Behind a patrol robot's sprayer rack, the plastic body has a notch 130 mm wide that must be covered against drips of disinfectant. The notch lies in a tail that leans 25° and falls back 3° to each side of a ridge in the middle, where the body's two removable rear shells meet. Measure up the slope from the middle of its lower edge. The notch ends at 196 mm. Four rack spacers of 12 mm diameter pass through at 17 and 188 mm, each 57 mm off centre. Two sealing grommets, made for a 16 mm hole in 3 mm sheet, sit at 110 mm (25 mm to the right) and 160 mm (25 mm to the left). The bottle's outlet is at about 278 mm. Bare charging contacts lie 94 mm below the notch, their inner edges 100 mm off centre, and must stay dry. There is no load; 100 a year.

Water runs down a slope, so the panel works like a roof shingle: it overlaps the notch on every side and ends where drips can fall clear.

It is a flat rectangle of 3 mm ABS, cut on a router because ABS melts and gives off hydrogen cyanide under a laser, 146 mm wide and 364 mm long along the slope. The thickness is the one that the grommets need. The overlap is 8 mm at each side and 28 mm below. The upper end reaches 336 mm, above the bottle's outlet, so liquid that splashes forward from there still lands on the panel.

That end has no next shingle over it, though, as it would on a roof. The flat panel stands about 1 mm off the tail's ridge and 4 mm off the tail at its side edges, so if the end were left open, disinfectant that is spilt on the body above, when the bottle is filled, would run behind the panel and into the notch. Once the shells are on, a bead of neutral-curing silicone therefore closes all 146 mm of the upper end, smoothed up to the panel's outer face so that liquid runs on over it. At the ridge, silicone is first pressed into the 0.8 mm seam between the shells, down to the sealing strip about 6 mm below, or liquid in the seam would run under the bead to the notch. Before a shell comes off, bead and seam are slit with a knife, no more than 5 mm deep in the seam, to spare the strip. Both must be renewed when the shell is back on, after the old silicone has been scraped away, because new silicone doesn't hold on old.

The side edges lie 73 mm off centre, 27 mm inside the charging contacts, and the runoff passes between the two.

The spacers' holes are 12.2 mm, which leaves 0.1 mm all round for a bead of glue that seals them.

The model, in CadQuery:

```python
"""Tail panel."""

import math
import cadquery as cq

WALL = 3
BOND = 0.1
PLATE = 3.04
TAIL_LEAN = 25
GROMMETS_AT = ((-25, 470), (25, 515))
TAIL_PANEL_Z = (345, 675)
GROMMET_D = 16
RACK_HALF = 70
RACK_SCREW_Y = 57
RACK_SCREW_Z = (385, 540)
SPACER_D = 12
SIDES = (-1, 1)  # right, left


def on_panel(y, z):
    """The place on the panel, x right and y up the slope, of a point given by its y and its height from the floor."""
    return -y, (z - sum(TAIL_PANEL_Z) / 2) / math.cos(math.radians(TAIL_LEAN))


def make_tail_panel():
    """Lies under the rack like a shingle, over the notch in the rear shells, and sheds drips between the charging contacts.

    The origin is the middle of the inner face, 154 mm up the slope from the notch's lower edge; x points right, y up the slope and z outward.
    Heights among the constants are from the floor, where the notch's lower edge is at 370.
    Once the shells are on, silicone closes the gap behind the upper end, and the shells' seam there."""
    low, high = TAIL_PANEL_Z
    return (
        cq.Workplane("XY")
        .rect(2 * (RACK_HALF + PLATE), (high - low) / math.cos(math.radians(TAIL_LEAN)))
        .extrude(WALL)
        .edges("|Z")
        .fillet(8)
        .faces(">Z")
        .workplane(origin=(0, 0, 0))
        .pushPoints([on_panel(side * RACK_SCREW_Y, z) for z in RACK_SCREW_Z for side in SIDES])
        .hole(SPACER_D + 2 * BOND)
        .pushPoints([on_panel(y, z) for y, z in GROMMETS_AT])
        .hole(GROMMET_D)
    )


result = make_tail_panel()
```
